Two steel plates, one above the other, hold the tool pins of a manual tube bender at both ends. Three of these parts keep the plates apart and in line.

- The gap between the plates is 115 mm.
- An M16 bolt of class 8.8 runs along the part's axis and clamps it with about 70 kN. The upper plate's bolt hole is 17.5 mm.
- Each plate has a round seat about that axis, 22 mm wide and 4.5 mm deep.
- The tool pins have 0.2 mm of play and must drop through both plates by hand.
- On the largest tube the upper plate tries to twist against the lower one. I estimate up to 16 kN sideways on one part.
- A lever hangs beside the frame, 18.6 mm from the axis.
- The workshop is dry, and nobody will service these parts.
- Quantity: 1,500 a year, three to a machine.

Bolts alone would not keep the plates in line. An M16 bolt in a 17.5 mm hole can shift by 0.75 mm, and the tool pins have only 0.2 mm of play. So the post locates the plates as well as spacing them.

It is a 36 mm bar with a 17.5 mm bore and a spigot on each end. The spigots are 21.95 mm in diameter, which leaves 0.05 mm of play in the seats. They are 4 mm long, so the shoulders meet the plates before the spigots touch bottom.

If friction gave no help, 16 kN would press on 3.5 mm of spigot with 16,000 / (22 x 3.5) = 208 N/mm².

The same load bends the post, and a 30 mm bar would be too weak for that. Each end takes 16,000 x 115 / 2 = 920,000 Nmm. On a section modulus of 2,340 mm³ that is 393 N/mm², and the clamp adds 70,000 / 466 = 150 N/mm². The sum is 543 N/mm², and S355 yields at about 345. So the bar is 36 mm. The sum is then 213 + 90 = 303 N/mm², and the post still clears the lever by 0.6 mm.

Thicker bar alone does not save the ends, because a shoulder can push but not pull. On 36 mm bar it is a ring from 22 to 35 mm, with an area of 582 mm² and a section modulus of 3,550 mm³. The clamp keeps it shut up to 70,000 x 3,550 / 582 = 427,000 Nmm, which is 7.4 kN sideways and not 16. So I ask the frame's designer for a further tie between the plates, which takes at least 8.6 kN off each post. It must fit without play and be at least 8.6 / 7.4 = 1.2 times as stiff sideways as the three posts together, or they take too much of the load. Until the frame has it, the post is not fit for the largest tube.

The shoulder rules out the milder steel. On 36 mm bar the clamp presses it with 70,000 / 582 = 120 N/mm², and bending at that limit doubles this at the rim, to 240 N/mm². S235 would yield there, but S355 does not.

Bright bar needs no work on its outside. The spigots are turned and the bore is drilled.

The model, in FreeCAD:

```python
"""Frame post."""

import FreeCAD as App
import Part
from FreeCAD import Vector

CLOSE_FIT = 0.05
EDGE = 0.5
M6 = 6
M8 = 8
M10 = 10
M16 = 16
CLEAR = {M6: 6.6, M8: 9, M10: 11, M16: 17.5}
FRAME_POST_H = 115
FRAME_POST_D = 36  # 30 would yield in bending; the lever beside it leaves no room for more
POST_SPIGOT = (22, 4)  # it locates the plates on each other


def rod(d, length, z=0):
    body = Part.makeCylinder(d / 2, length, Vector(0, 0, z))
    rims = [e for e in body.Edges if isinstance(e.Curve, Part.Circle)]
    return body.makeChamfer(EDGE, rims)


d = FRAME_POST_D
bore = CLEAR[M16]
length = FRAME_POST_H
spigot = POST_SPIGOT
full_length = length + 2 * spigot[1]

body = rod(d, length)
body = body.fuse(rod(spigot[0] - CLOSE_FIT, full_length, -spigot[1]))
body = body.cut(Part.makeCylinder(bore / 2, full_length + 2, Vector(0, 0, -spigot[1] - 1)))

result = body.removeSplitter()
Part.show(result)
```
